Robotic mower's chassis and lower half of its dry bay. 15,000 a year; rain. Millimetres from the ground under the drive axle: x left, y rear, z up.

- Wheel drives: faces x ±143, axis z 120, 42 gear motors inside; screws ±34 along y, ±16 in height. 65 N acts 81 outboard.
- Blade motor cup: axis y -144, 76 across, slides 40 vertically; three 4.4 lugs at 30, 150, 270°. Cam drum round it, bore 104, foot z 123.
- Idler y -15; shaft journal 7.9 at y 62; 6 ball at y 83.5.
- Casters: 608 bearings at (±108, -332), outer faces z 92 and 153.
- Sliding hood posts, 9.8 stems: (±133, -307, 117), (±160, 116, 147).
- Screws: battery (±89, -259, 158); main board (±75, 38 and -50, 166); sensor board (±26, -298, 100); contacts (±40, -357); handle (±45 and ±88, 204), 130 N lift each.
- Lid at z 156; seal 4.6 wide, 3.8 high; cup's gaiter, bore 82.

So many positions in one piece, 15,000 times a year, call for an injection moulding. PP-GF30 is stiff, cheap and indifferent to water.

The walls are 3.5 mm thick. Caster sockets and post cups stand on outriggers outside the wall, braced by gussets, so their holes don't open the bay. The lid's screw bosses also stand outside the seal. Its channel is 3 mm deep and squeezes the 3.8 mm ring by a fifth.

The mowing unit has to pass through the floor. A well rises there and carries a guide tube up to z 200, with three upright slots that keep the cup from turning. A collar outside the tube centres the cam drum.

Each wheel's 65 N at 81 mm gives 5.3 Nm. Over the 32 mm between screw rows that is 83 N in each lower screw, so ribs tie the four bosses to the round pad.

Thick posts are cored from below to keep their walls even. Radial ribs stiffen the floor round the well.

The model, in CadQuery:

```python
"""Tub."""

import math
import cadquery as cq

DRAFT, CORE_DRAFT = 0.7, 0.55
WALL = 3.5
PILOT = 3.2
SMALL_PILOT = 2.4
POSTS = [(133, -307, 117), (160, 116, 147)]  # each stands on the floor of a cup
POST_CUP_H = 47
POST_GUIDE_L = 14
POST_STEM = 9.8
HOOD_FLOAT = 7
POST_HEAD_D = 27
POST_AF = 8
POST_CUP = POST_HEAD_D + 2 * HOOD_FLOAT + 1.2
CAP_SCREW_Y = 26.8
TUB = [(66, -340, 20), (130, -200, 60), (130, 40, 60), (100, 188, 20)]  # inside, at the rim
FLOOR_Z, TUB_RIM_Z, OUTRIGGER_Z = 87.5, 156, 149.5
SEAL_GROOVE = 5.4
RIM_W = 11.5
LID_SCREWS = [(119, -264), (146, -170), (146, -70), (143, 62), (118, 174)]
CARRIER_SCREW = (40, -357)
HANDLE_SCREWS = [(45, 204), (88, 204)]
LEAD_D = 4.3
CABLE_RIB_X, CABLE_RIB_YS, CABLE_RIB_Z = 121, (-175, -125), 150
WHEEL_R = 120
PAD_X = 143
FLANGE_SCREWS = [(34, 16), (-34, 16), (-34, -16), (34, -16)]
GEARBOX_D = 42
CASTER = (108, -332)
CASTER_SOCKET_Z = 92
BLADE_Y = -144
CUT_TRAVEL = 40
CUP_TOP = 180
CUP_R = 38
LUG_ANGLES, LUG_R, LUG_Z = (30, 150, 270), 2.2, 173.2
WELL_R, WELL_Z, GUIDE_D, GUIDE_Z, GUIDE_LEAD = 58, 123, 82, (107, 200), 3
GAITER_COLLAR = 2.5
GAITER_WALL = 1
GAITER_RING_BORE = GUIDE_D + 2.5 * GAITER_WALL
MODULE = 2
GEAR_Z = 145
DRUM_TEETH, IDLER_TEETH, PINION_TEETH = 78, 51, 26
IDLER_Y = BLADE_Y + MODULE * (DRUM_TEETH + IDLER_TEETH) / 2
KNOB_Y = IDLER_Y + MODULE * (IDLER_TEETH + PINION_TEETH) / 2
KNOB_SHAFT_Z = 133
JOURNAL_D = 7.9
DETENT_R = 21.5
DETENT_BALL = 6
DETENT_BORE_Z = (123, 141)
DETENT_AT, DETENT_FLOOR = (0, KNOB_Y + DETENT_R), DETENT_BORE_Z[0]
CELL_L = 65
CELL_PITCH = 19.8
PACK_Y = -249
CELL_Z = 95
PACK_LUG = (89, 10)
PACK_PEG = 3.6  # loose in the holder's lugs: the two mouldings shrink differently
MAIN_BOARD_AT = (0, -6, 166)
MAIN_SCREWS = [(75, 44), (-75, 44), (-75, -44), (75, -44)]
SENSOR_BOARD_AT = (0, -308, 100)
SENSOR_SCREWS = [(26, 10), (-26, 10)]


def left_right(points):
    """Each place and its mirror image."""
    return [(side * p[0], *p[1:]) for p in points for side in (1, -1)]


def symmetric(half):
    """The corners of a whole outline, anticlockwise, from those of its left half."""
    return [*half, *((-p[0], *p[1:]) for p in reversed(half) if p[0])]


def polar(r, angle, at):
    return at[0] + r * math.cos(math.radians(angle)), at[1] + r * math.sin(math.radians(angle))


def slope(angle):
    return math.tan(math.radians(angle))


def outline(corners, grow=0.0, z=0.0):
    """A closed wire round convex corners (x, y, radius), anticlockwise, grown outward."""
    points, turns = [cq.Vector(c[0], c[1]) for c in corners], []
    for k, p in enumerate(points):
        u, v = (p - points[k - 1]).normalized(), (points[(k + 1) % len(points)] - p).normalized()
        half = math.acos(min(u.dot(v), 1)) / 2
        out = cq.Vector(u.y + v.y, -u.x - v.x).normalized()
        p = p + out * (grow / math.cos(half))
        r = max(corners[k][2] + grow, 0.3) if corners[k][2] else 0
        turns.append((p - u * (r * math.tan(half)), p - out * (r * (1 / math.cos(half) - 1)), p + v * (r * math.tan(half))))
    wire = cq.Workplane("XY", origin=(0, 0, z)).moveTo(turns[0][0].x, turns[0][0].y)
    for k, turn in enumerate(turns):
        if corners[k][2]:
            wire = wire.threePointArc(turn[1], turn[2])
        end = turns[(k + 1) % len(turns)][0]
        wire = wire.lineTo(end.x, end.y)
    return wire.close().val()


def oblong(length, width, r=0.0, at=(0, 0)):
    return [(at[0] + a * length / 2, at[1] + b * width / 2, r) for a, b in ((1, -1), (1, 1), (-1, 1), (-1, -1))]


def strap(a, b, width, r=0.0):
    """The corners of a bar from a to b."""
    side = cq.Vector(b[1] - a[1], a[0] - b[0]).normalized() * (width / 2)
    return [(p[0] + s * side.x, p[1] + s * side.y, r) for p, s in ((a, 1), (b, 1), (b, -1), (a, -1))]


def slab(corners, z0, z1, grow=0.0, draft=DRAFT, edge=0.0):
    """An outline at z0, drawn to z1 and narrowing by the draft; edge rounds its far end."""
    solid = cq.Solid.makeLoft([outline(corners, grow, z0), outline(corners, grow - abs(z1 - z0) * slope(draft), z1)], True)
    return cq.Workplane(obj=solid).edges(">Z" if z1 > z0 else "<Z").fillet(edge).val() if edge else solid


def peg(at, d, z0, z1, draft=DRAFT):
    """A round boss or core pin, d across at z0 and narrowing toward z1; a negative draft widens it."""
    base, way, length = cq.Vector(at[0], at[1], z0), cq.Vector(0, 0, z1 - z0), abs(z1 - z0)
    if draft:
        return cq.Solid.makeCone(d / 2, d / 2 - length * slope(draft), length, base, way)
    return cq.Solid.makeCylinder(d / 2, length, base, way)


def hole(at, d, z0, z1):
    return peg(at, d, z0, z1, 0)


def bore(at, d, z0, z1):
    """A cored hole, d across at its mouth z0."""
    return peg(at, d, z0, z1, CORE_DRAFT)


def group(*solids):
    """Solids on one stack, to be joined or cut together."""
    return cq.Workplane("XY").newObject(solids)


def flatted(d, af, z0, z1, draft=0.0, at=(0, 0)):
    """A shaft's end with two flats, or the hole for it."""
    return peg(at, d, z0, z1, draft).intersect(slab(oblong(2 * d, af, 0, at), z0, z1, draft=draft))


WELL = (0, BLADE_Y)
FLOOR_TOP = FLOOR_Z + WALL
OUTRIGGER_TOP = OUTRIGGER_Z + WALL
DRIVES = [cq.Location(cq.Plane((side * PAD_X, 0, WHEEL_R), (0, side, 0), (side, 0, 0))) for side in (1, -1)]
RIM_BOSSES = left_right([*LID_SCREWS, CARRIER_SCREW, *HANDLE_SCREWS])
MAIN_POSTS = [(MAIN_BOARD_AT[0] + x, MAIN_BOARD_AT[1] + y, MAIN_BOARD_AT[2]) for x, y in MAIN_SCREWS]
SENSOR_POSTS = [(SENSOR_BOARD_AT[0] + x, SENSOR_BOARD_AT[1] + y, SENSOR_BOARD_AT[2]) for x, y in SENSOR_SCREWS]
PACK_POSTS = left_right([(PACK_LUG[0], PACK_Y - PACK_LUG[1], CELL_Z + CELL_L - 2)])
CAP_SCREWS = [(x, y + side * CAP_SCREW_Y, z + POST_CUP_H) for x, y, z in left_right(POSTS) for side in (1, -1)]


def toward_wall(p):
    """The point of the tub's wall that lies nearest to p, which is outside the tub."""
    p, spots = cq.Vector(p[0], p[1]), []
    for edge in outline(symmetric(TUB), 1).Edges():
        if edge.geomType() == "CIRCLE":
            centre = edge.arcCenter()
            spots.append(centre + (p - centre).normalized() * edge.radius())
        else:
            a, b = edge.startPoint(), edge.endPoint()
            way = (b - a).normalized()
            spots.append(a + way * min(max((p - a).dot(way), 0), (b - a).Length))
    spot = min(spots, key=lambda s: (p - s).Length)
    return spot.x, spot.y


def ear(p, width, z0, z1):
    """A tab from the tub's wall that ends in a half round about p."""
    root, tip = cq.Vector(*toward_wall(p)), cq.Vector(p[0], p[1])
    way = (tip - root).normalized()
    corners = strap((root - way * 2).toTuple(), (tip + way * (width / 2)).toTuple(), width)
    return slab([(x, y, (width / 2 - 0.3) * (k in (1, 2))) for k, (x, y, _) in enumerate(corners)], z0, z1)


def gusset(p, z):
    """A web under an outrigger, down to z."""
    root = cq.Vector(*toward_wall(p))
    return slab(strap((root + (root - cq.Vector(p[0], p[1])).normalized() * 1.5).toTuple(), p, 3.4), OUTRIGGER_Z, z)


def guide_radius(z):
    """The motor cup's outside, where it hangs lowest."""
    return CUP_R - (CUP_TOP - CUT_TRAVEL / 2 - z) * slope(DRAFT)


def drive_opening():
    return peg((0, 0), GEARBOX_D + 2, 0, -16)


shape = symmetric(TUB)
pillars = [
    *((*p[:2], p[2] - 14) for p in MAIN_POSTS),
    *((*p[:2], p[2] - 15) for p in PACK_POSTS),
    (0, IDLER_Y, GEAR_Z - 0.2),
    (*DETENT_AT, DETENT_FLOOR),
]

# wall, seal channel, screw bosses and outriggers
tub = (
    cq.Workplane(obj=slab(shape, TUB_RIM_Z, FLOOR_Z, WALL, 1, 5))
    .union(group(slab(shape, OUTRIGGER_Z, TUB_RIM_Z, RIM_W)))
    .union(group(*(ear(p, 11, OUTRIGGER_Z, TUB_RIM_Z - 3) for p in RIM_BOSSES)))
    .union(group(*(peg(p, 9, OUTRIGGER_Z, z) for p in RIM_BOSSES for z in (TUB_RIM_Z, TUB_RIM_Z - 16))))
    .union(group(*(slab(strap(toward_wall(p), p, 2.4), OUTRIGGER_Z, TUB_RIM_Z - 15) for p in RIM_BOSSES)))
)
for p in left_right(POSTS):
    tub = tub.union(group(ear(p, 40, OUTRIGGER_Z, OUTRIGGER_TOP), gusset(p, p[2] - 2), peg(p, 15, p[2], p[2] - POST_GUIDE_L)))
    tub = tub.union(group(*(peg(p, POST_CUP + 6, OUTRIGGER_Z, z) for z in (p[2] - WALL, p[2] + POST_CUP_H))))
tub = tub.union(group(*(peg(p, 8.4, p[2], OUTRIGGER_Z, -DRAFT) for p in CAP_SCREWS)))
tub = tub.cut(group(
    *(bore(p, PILOT, p[2], p[2] - 12) for p in CAP_SCREWS),
    *(bore(p, 4.2, OUTRIGGER_Z, p[2] - 15) for p in CAP_SCREWS if p[2] > OUTRIGGER_Z + 20),
))
for p in left_right([CASTER]):
    tub = tub.union(group(ear(p, 34, OUTRIGGER_Z, OUTRIGGER_TOP), gusset(p, CASTER_SOCKET_Z + 4), peg(p, 28, OUTRIGGER_Z, CASTER_SOCKET_Z)))
for drive in DRIVES:  # pads for the drive flanges
    pads = [peg((0, 0), 54.5, 0, -12, -DRAFT), *(peg(p, 9, 0, -12, -DRAFT) for p in FLANGE_SCREWS)]
    tub = tub.union(group(*(s.moved(drive) for s in pads)))
    tub = tub.union(group(*(slab(strap((0, 0), p, 2.2), -2, -12, draft=-DRAFT).moved(drive) for p in FLANGE_SCREWS)))
tub = tub.cut(group(
    slab(shape, TUB_RIM_Z, FLOOR_TOP, 0, 1, 2),
    slab(shape, OUTRIGGER_TOP, TUB_RIM_Z + 1, WALL + SEAL_GROOVE, 0).cut(slab(shape, OUTRIGGER_Z, TUB_RIM_Z + 2, WALL, 0)),
))

# well and guide tube of the mowing unit
tub = (
    tub.union(group(peg(WELL, 2 * (WELL_R + WALL), WELL_Z, FLOOR_Z + 1, -1), peg(WELL, 103.4, WELL_Z, WELL_Z + 6)))
    .cut(group(peg(WELL, 2 * WELL_R, WELL_Z - WALL, FLOOR_Z - 1, -1), peg(WELL, 98, WELL_Z, WELL_Z + 7, -DRAFT)))
    .union(group(
        peg(WELL, 84, WELL_Z, GUIDE_Z[1], CORE_DRAFT),
        peg(WELL, GUIDE_D, GUIDE_Z[0] + GUIDE_LEAD, WELL_Z - 1, -DRAFT),
        peg(WELL, GUIDE_D, GUIDE_Z[0] + GUIDE_LEAD, GUIDE_Z[0], 28),
        peg(WELL, GAITER_RING_BORE + 0.2, WELL_Z - WALL, WELL_Z - WALL - GAITER_COLLAR, CORE_DRAFT),
    ))
    .cut(group(peg(WELL, 2 * guide_radius(GUIDE_Z[0]) + 0.4, GUIDE_Z[0], GUIDE_Z[1] + 1, -DRAFT)))
    .cut(group(*(
        slab(strap(WELL, polar(45, a, WELL), 2 * LUG_R + 0.6), LUG_Z - LUG_R - CUT_TRAVEL / 2 - 2, GUIDE_Z[1] + 1, 0, -CORE_DRAFT)
        for a in LUG_ANGLES
    )))
    .union(group(*(
        slab(strap(polar(WELL_R + 2, a, WELL), polar(82 if 240 < a < 300 else 100, a, WELL), 2.2), FLOOR_TOP - 1, FLOOR_TOP + 7)
        for a in range(15, 360, 30)
    )))
)

# slotted ribs hold the long leads to the walls, clear of the gears
for x, y in left_right([(CABLE_RIB_X, y) for y in CABLE_RIB_YS]):
    tub = tub.union(group(slab(strap((x * 0.95, y), (x * 1.08, y), 3.2), FLOOR_TOP - 1, CABLE_RIB_Z, 0, CORE_DRAFT)))
    tub = tub.cut(group(slab(oblong(LEAD_D - 0.2, 6, 0, (x, y)), CABLE_RIB_Z - 12, CABLE_RIB_Z + 1, 0, -1)))

# posts for boards, battery, gears and detent, cored from below
tub = (
    tub.union(group(*(peg(p, 13.5, p[2], FLOOR_Z + 1, -DRAFT) for p in (*pillars, (0, KNOB_Y, GEAR_Z - 0.2)))))
    .union(group(
        *(peg(p, 6.5, p[2], p[2] - 15, -DRAFT) for p in MAIN_POSTS),
        *(peg(p, 8.5, p[2], p[2] - 16, -DRAFT) for p in PACK_POSTS),
        *(peg(p, 6.5, p[2], FLOOR_Z + 1, -DRAFT) for p in SENSOR_POSTS),
        peg((0, IDLER_Y), 10.1, GEAR_Z - 1, GEAR_Z + 11.3, CORE_DRAFT),
        peg(DETENT_AT, 11.5, *DETENT_BORE_Z),
    ))
    .union(group(*(hole((x, PACK_Y + PACK_LUG[1]), PACK_PEG, FLOOR_Z + 1, FLOOR_TOP + 6) for x, _, _ in PACK_POSTS)))
    .union(group(*(
        slab(oblong(150, 2.2, 0, (0, PACK_Y + side * (CELL_PITCH - 1))), FLOOR_TOP - 1, CELL_Z - 1.5)
        for side in (1, -1)
    )))
    .cut(group(*(peg(p, 8.5, p[2] - WALL, FLOOR_Z - 1, -DRAFT) for p in (*pillars, (0, KNOB_Y, KNOB_SHAFT_Z - 1)))))
    .cut(group(
        *(bore(p, SMALL_PILOT, p[2], p[2] - 14) for p in MAIN_POSTS),
        *(bore(p, SMALL_PILOT, p[2], FLOOR_TOP - 0.5) for p in SENSOR_POSTS),
        *(bore(p, PILOT, p[2], p[2] - 15) for p in PACK_POSTS),
        bore((0, IDLER_Y), PILOT, GEAR_Z + 12, GEAR_Z - 1.2),
        hole((0, KNOB_Y), JOURNAL_D + 0.3, GEAR_Z, KNOB_SHAFT_Z - 1),
        *(bore(p, PILOT, TUB_RIM_Z, TUB_RIM_Z - 14) for p in RIM_BOSSES),
        bore(DETENT_AT, DETENT_BALL + 0.25, *DETENT_BORE_Z[::-1]),
    ))
)

# guides, bearing seats (608) and drive openings
for x, y, z in left_right(POSTS):
    tub = tub.cut(group(
        peg((x, y), POST_CUP, z + POST_CUP_H, z),
        flatted(POST_STEM + 0.25, POST_AF + 0.25, z, z - POST_GUIDE_L, -CORE_DRAFT, (x, y)),
        hole((x, y + 16), 4, z - WALL, z),
    ))
for p in left_right([CASTER]):
    tub = tub.cut(group(
        peg(p, 20.4, OUTRIGGER_TOP, CASTER_SOCKET_Z),
        *(hole(p, 21.92, z, z + 7) for z in (CASTER_SOCKET_Z, OUTRIGGER_TOP - 7)),
    ))
for drive in DRIVES:
    openings = [drive_opening(), *(bore(p, PILOT, 0, -11) for p in FLANGE_SCREWS)]
    tub = tub.cut(group(*(s.moved(drive) for s in openings)))

result = tub
```
